- Joins two cross members on a robot's lid and carries a sensor mast between them.
- The cross members are 40 × 40 mm slotted aluminium bars, 306 mm apart face to face, with their tops level.
- Each end is held by two die-cast corner brackets, one on either side, with an M8 screw 20 mm from the corner.
- The mast is a 40 mm square bar beside this part. Its M8 bolt meets the side face 144 mm from the rear end, and a bracket also bears on the top.
- Crews must be able to shift the mast fore and aft without drilling.
- Load: 2 kg of mast and sensors, 200 mm up. At 5 g that is 100 N and 20 N m.
- Rain, −15 to +35 °C.
- 50 needed a year.

The mast has to move without drilling, so this bar needs slots along its whole length. Stock 40 mm profile with 8 mm slots on all four faces provides them. It also stands level with the cross members and takes the same brackets and slot nuts.

The length is the clear gap, 306 mm, so the ends butt against the cross members and pass on any push along the bar. The brackets hold the corners square and, by the grip of their screws, also take sideways load, lift and the mast's twist. Both ends are sawn square, and there is no other machining: every screw finds a slot.

A 20 N m shake is small for a 40 mm section over so short a span. Stiffness at the corners matters more, and a bracket on each side of each end gives that. The material is 6063-T6, the usual alloy for such extrusions, anodised against rain. At 50 a year, buying bar and sawing it needs no tooling.

The part in build123d (millimetres):

```python
"""Long bar."""

import math
from build123d import *

def polar(centre, radius, angle):
    return centre[0] + radius * math.cos(math.radians(angle)), centre[1] + radius * math.sin(math.radians(angle))


def bearing_of(a, b):
    return math.degrees(math.atan2(b[1] - a[1], b[0] - a[0]))


BARS = (65, 411)
PROFILE, SLOT, LIP, SLOT_DEEP = 40, 8.2, 4.3, 12.3
LONG_BAR = BARS[1] - BARS[0] - PROFILE


def tangent(a, b):
    """The outward normal's angle, and both ends, of the line that runs anticlockwise from circle a to circle b (x, y, radius)."""
    normal = bearing_of(a, b) - math.degrees(math.acos((a[2] - b[2]) / math.dist(a[:2], b[:2])))
    return normal, polar(a, a[2], normal), polar(b, b[2], normal)


def wrapped(circles):
    """The face inside a band that is laid anticlockwise round circles; a negative radius is a hollow, and 0 a corner."""
    runs = [tangent(a, b) for a, b in zip(circles, circles[1:] + circles[:1])]
    edges = []
    for circle, before, after in zip(circles, runs[-1:] + runs, runs):
        if circle[2]:
            sweep = (after[0] - before[0]) % 360 - 360 * (circle[2] < 0)
            edges.append(Edge.make_three_point_arc(before[2], polar(circle, circle[2], before[0] + sweep / 2), after[1]))
        edges.append(Edge.make_line(after[1], after[2]))
    return Face(Wire(edges))


def turns(corners):
    """At each corner of a closed outline: the heading into it, and how far it turns left."""
    ways = [bearing_of(a, b) for a, b in zip(corners, corners[1:] + corners[:1])]
    return [(a, (b - a + 180) % 360 - 180) for a, b in zip(ways[-1:] + ways, ways)]


def mitred(corner, heading, turn, by):
    return polar(corner, by / math.cos(math.radians(turn / 2)), heading + turn / 2 + 90)


def rounded(corners):
    """The face inside corners (x, y) or (x, y, radius)."""
    if sum(turn for _, turn in turns(corners)) < 0:
        corners = corners[::-1]
    radii = [math.copysign(c[2], t[1]) if len(c) > 2 else 0 for c, t in zip(corners, turns(corners))]
    return wrapped([(*mitred(c, *t, r), r) for c, t, r in zip(corners, turns(corners), radii)])


PROFILE_ROUND, PROFILE_CORE, PROFILE_CELL = 1.5, 6.8, (14.8, 6.4)
PROFILE_SLOT = [(PROFILE / 2 - deep, half) for deep, half in ((0, SLOT / 2), (LIP, SLOT / 2), (LIP, 9.8), (7, 9.8), (SLOT_DEEP, 4.5))]
length = LONG_BAR

with BuildPart() as part:
    with BuildSketch():
        RectangleRounded(PROFILE, PROFILE, PROFILE_ROUND)
        Circle(PROFILE_CORE / 2, mode=Mode.SUBTRACT)
        with PolarLocations(0, 4):
            add(rounded(PROFILE_SLOT + [(x, -y) for x, y in PROFILE_SLOT[::-1]]), mode=Mode.SUBTRACT)
        with GridLocations(2 * PROFILE_CELL[0], 2 * PROFILE_CELL[0], 2, 2):
            Rectangle(PROFILE_CELL[1], PROFILE_CELL[1], mode=Mode.SUBTRACT)
    extrude(amount=length)

result = part.part
```
